At the front of a floor robot's welded steel frame, one piece must carry the front caster below and the lidar above.

Datum: the floor, the robot's middle, and the rear face of a cross beam; y runs forward.

- The beam is 30 deep (y 0 to 30) and stands from 140 to 190 above the floor.
- Behind it is a 4 mm front wall with a notch 72 wide, from 140 to 206 high.
- Caster: its plate bears upward at height 100. Four 6.6 holes at x ±25, y 25 and 67.
- Lidar: its foot rests at height 205. Four 5.5 holes at x ±27, y 23 and 65; there is no reach for nuts below.
- Load: 500 N upward at the caster wheel, up to y 66.
- Splashed with dirty water. Nothing may reach beyond y 78, where the front cover's inside begins.

Build rate: 3,000 a year.

Two level faces, 105 mm apart, have to be joined round a beam. A C bent from one 5 mm steel plate does that with two bends and keeps both faces true to each other. It is laser-cut, bent, welded to the beam and powder-coated with the frame.

The upright web lies against the beam's rear face, inside the wall's notch. It is 54 mm wide. The shelves widen to 70 mm to take both hole patterns, and still pass the 72 mm notch with 1 mm on each side. They end at y 75.

At the web the caster's load gives 500 N × 68.5 mm = 34 N m. A section of 54 × 5 mm has a modulus of 225 mm³, so the stress is 152 N/mm² against a yield of 235.

The lower shelf has clearance holes for the caster's bolts. The upper one is tapped M5, so that the lidar is screwed down from above.

CAD program (OpenSCAD, mm):

```openscad
// Nose bracket. Wraps the nose beam: front caster below, lidar on top.
//
// Here y starts at the robot's drive axle; the beam's rear face, the brief's datum, lies at NOSE_Y = 364.

$fn = 96;
eps = 0.01;

SIDES = [1, -1];

PLATE = 5;
SHEET = 4;
FRAME_FRONT = 360;
NOSE_Y = FRAME_FRONT + SHEET;
FLOOR_Z = 200;
FLOOR_TOP = FLOOR_Z + PLATE;
NOSE_W = 70;
NOSE_WAIST = 54;
LIDAR_Y = 408;
CASTER_Y = 410;
CASTER_H = 100;
CASTER_SCREWS = [for (a = SIDES, b = SIDES) [a * 25, b * 21]];
LIDAR_SCREWS = [for (a = SIDES, b = SIDES) [a * 27, b * 21]];

BEND_Y = NOSE_Y + PLATE;  // centre of both bends
root = BEND_Y + 2;        // where the legs widen into the plates
LAP = 20;                 // run of the waist's legs, ending inside the plates

// A pad between limits.
module block(x0, x1, y0, y1, z0, z1) {
    translate([x0, y0, z0])
        cube([x1 - x0, y1 - y0, z1 - z0]);
}

// A hole up through a plate whose underside is at the given point.
module bore(at, d) {
    translate(at - [0, 0, eps])
        cylinder(d = d, h = PLATE + 2 * eps);
}

// Side outline in y and z, with rear corners of radius r about the bends.
module wrap(r, leg) {
    hull()
        for (z = [CASTER_H + 2 * PLATE, FLOOR_TOP - 2 * PLATE]) {
            translate([BEND_Y, z])
                circle(r);
            translate([BEND_Y, z - r])
                square([leg, 2 * r]);
        }
}

difference() {
    union() {
        // Rear wall with a bend of inside radius PLATE at each end.
        rotate([90, 0, 90])
            linear_extrude(NOSE_WAIST, center = true)
                difference() {
                    wrap(2 * PLATE, LAP);
                    wrap(PLATE, LAP + eps);
                }
        for (level = [CASTER_H, FLOOR_Z])
            block(-NOSE_W / 2, NOSE_W / 2, root, NOSE_Y + 75, level, level + PLATE);
    }
    for (p = CASTER_SCREWS)
        bore([p.x, CASTER_Y + p.y, CASTER_H], 6.6);
    for (p = LIDAR_SCREWS)
        bore([p.x, LIDAR_Y + p.y, FLOOR_Z], 5);
}
```
